- Drives a small air gripper: pressed down, it pushes a cross pin through slots in two jaws and shuts them.
- Datum: the jaws' pivot, z = 0; the pivot pin is 5 mm.
- Cylinder: 20 mm bore, from z = 40 up to a cap at z = 72. Stroke 10 mm down from the cap.
- Rod guide: 8.1 mm bore, z = 35 to 40.
- Cross pin: 4 mm, hardened, along y at z = 24 with the jaws open. The jaws leave a gap of 4.4 mm in y.
- O-ring 17.2 x 1.5. Below the head come a ring magnet, 19 x 8.1 x 3, and a return spring of 11.8 inside diameter.
- A magnetic switch beside the bore reads the magnet.
- Air at 5 bar, sometimes wet: 157 N. One stroke every 10 s.
- 300 a year.

Head, rod and pin seat in one piece leave no joint to work loose. It is turned from 303 stainless: wet air doesn't rust it, and being practically non-magnetic it doesn't draw the field away from the switch.

The head is 19.9 mm in diameter and 8 high. Its groove, 17.5 in diameter and 2 wide, squeezes the 1.5 mm O-ring to 1.25, about 17%: tight, yet free to slide.

The 8 mm rod passes through spring and magnet into its guide. From z = 40 down, two milled flats leave a tongue 4 mm thick, which slides between the jaws with 0.2 mm on each side. The cross pin is pressed into a 3.98 hole. Beside it about 15 mm² of metal remain, stressed to 157/15 = 10 MPa.

The tongue ends at z = 19.5. After the full stroke it is at 9.5, still 7 mm clear of the pivot pin.

The model, in CadQuery:

```python
"""Gripper piston."""

import cadquery as cq

SEAT_GRIP = 0.02
PIN_HOLE = {d: round(d - SEAT_GRIP, 2) for d in (4, 5, 10)}  # for pressed m6 dowels
GRIP_Z = (-8, 72)
GRIP_BORE = 20
GRIP_FLOOR = 40
GRIP_PISTON = 8
GRIP_ROD = 8
CAM_Z = 24

PISTON_TOP, PISTON_SEAL = GRIP_Z[1], GRIP_Z[1] - GRIP_PISTON / 2
PISTON_PROFILE = [
    (0, PISTON_TOP),
    (GRIP_BORE / 2 - 0.55, PISTON_TOP),
    (GRIP_BORE / 2 - 0.05, PISTON_TOP - 0.5),
    (GRIP_BORE / 2 - 0.05, PISTON_SEAL + 1),
    (8.75, PISTON_SEAL + 1),
    (8.75, PISTON_SEAL - 1),
    (GRIP_BORE / 2 - 0.05, PISTON_SEAL - 1),
    (GRIP_BORE / 2 - 0.05, PISTON_TOP - GRIP_PISTON),
    (GRIP_ROD / 2, PISTON_TOP - GRIP_PISTON),
    (GRIP_ROD / 2, CAM_Z - 4),
    (GRIP_ROD / 2 - 0.5, CAM_Z - 4.5),
    (0, CAM_Z - 4.5),
]

part = cq.Workplane("XZ").polyline(PISTON_PROFILE).close().revolve(360, (0, 0), (0, 1))

flats = (
    cq.Workplane("XY")
    .pushPoints([(0, k * (2 + GRIP_ROD) / 2) for k in (-1, 1)])
    .rect(GRIP_ROD, GRIP_ROD - 2)
    .extrude(GRIP_FLOOR)
)
pin_hole = cq.Workplane("XZ").center(0, CAM_Z).circle(PIN_HOLE[4] / 2).extrude(2, both=True)

result = part.cut(flats).cut(pin_hole)
```
